We need a fixed blade ring for the lower stages of a turbomolecular pump, made as two equal halves, because it slides in from the sides between the rows of a one-piece rotor. You design the half.

Take the underside of the ring as zero height. The rotor row below ends at −1 mm and the next one starts at +5 mm. Both have 40 blades at 20° between 57 and 75 mm radius, and turn clockwise seen from above. Between them the rotor's neck has 53 mm radius. Keep 1 mm from everything that turns.

Spacer rings grip the rim from 76 mm radius outward, and the upper one's skirt surrounds it at 79.5 mm. Your blades slope against the rotor's and pass gas downward. Gas forces are negligible. The part works in high vacuum, bare and washed. Two rings per pump make 4,000 halves a year, and the price matters.

At 4,000 halves a year and a tight price, a progressive die beats milling. The half is 0.5 mm 5052 sheet, which takes a bend of one thickness inside radius.

Twenty blades are slit free and bent up 20°, each from its own spoke, 1.6 mm wide but 0.7 mm where the split cuts the end one. A bend needs no stretching, as a twist would. The slits are 0.8 mm wide, more than the sheet's thickness, so the punches stay sturdy.

The windows leave a 3.5 mm outer rim for the spacers to grip and a 2.1 mm inner rim that ties the spokes together. The outer radius is 79.3 mm, 0.2 mm inside the skirt. The inner radius is 54 mm, 1 mm off the rotor's neck.

Blade tips rise to about 3.5 mm, so the row above clears them by nearly 1.5 mm. Each half stops 0.1 mm short of the middle, so two halves never jam before their rims seat.

CAD program (build123d, mm):

```python
"""Lower stator."""

from collections import namedtuple
from math import radians
from build123d import *

Row = namedtuple("Row", "height angle blades thick root")
LOWER = Row(4, 20, 40, 0.8, 57)
TIP_R = 75
STATOR_R = 79.3
FOIL, INNER_RIM, SPLIT, SPOKE, SLIT, BEND_Y = 0.5, 3, 0.2, 1.6, 0.8, 1.1
CUT = Mode.SUBTRACT


def stator_leaf(row, grow=0):
    """A stator blade in the flat, beside the spoke on +x from which it is bent; grown by the slit, its window."""
    radii = row.root - grow, TIP_R + grow
    far = [Vector(r, grow - SLIT - SPOKE / 2).rotate(Axis.Z, 360 / row.blades) for r in reversed(radii)]
    return [(r, SPOKE / 2) for r in radii] + [(p.X, p.Y) for p in far]


def bend_allowance(angle, thickness):
    return radians(angle) * 1.38 * thickness


row = LOWER

# Half a disc of sheet. Each blade is bent up from its spoke instead of twisted
hinge, end = Axis((0, BEND_Y, 2 * FOIL), (1, 0, 0)), BEND_Y + bend_allowance(row.angle, FOIL)
with BuildSketch() as flat:
    Polygon((row.root, end), (TIP_R, end), *stator_leaf(row)[2:], align=None)
with BuildPart() as leaf:
    with Locations((row.root, SPOKE / 4)):
        Box(TIP_R - row.root, BEND_Y - SPOKE / 4, FOIL, align=Align.MIN)
    revolve(leaf.faces().sort_by(Axis.Y)[-1], hinge, row.angle)
    extrude((Pos(0, BEND_Y - end) * flat.sketch).rotate(hinge, row.angle), FOIL)
with BuildPart() as half:
    with BuildSketch():
        Circle(STATOR_R)
        Circle(row.root - INNER_RIM, mode=CUT)
        with PolarLocations(0, row.blades // 2, -90, 180):
            Polygon(*stator_leaf(row, SLIT), align=None, mode=CUT)
        split(bisect_by=Plane.YZ.offset(SPLIT / 2))
    extrude(amount=FOIL)
    with PolarLocations(0, row.blades // 2, -90, 180):
        add(leaf.part)

result = half.part
```
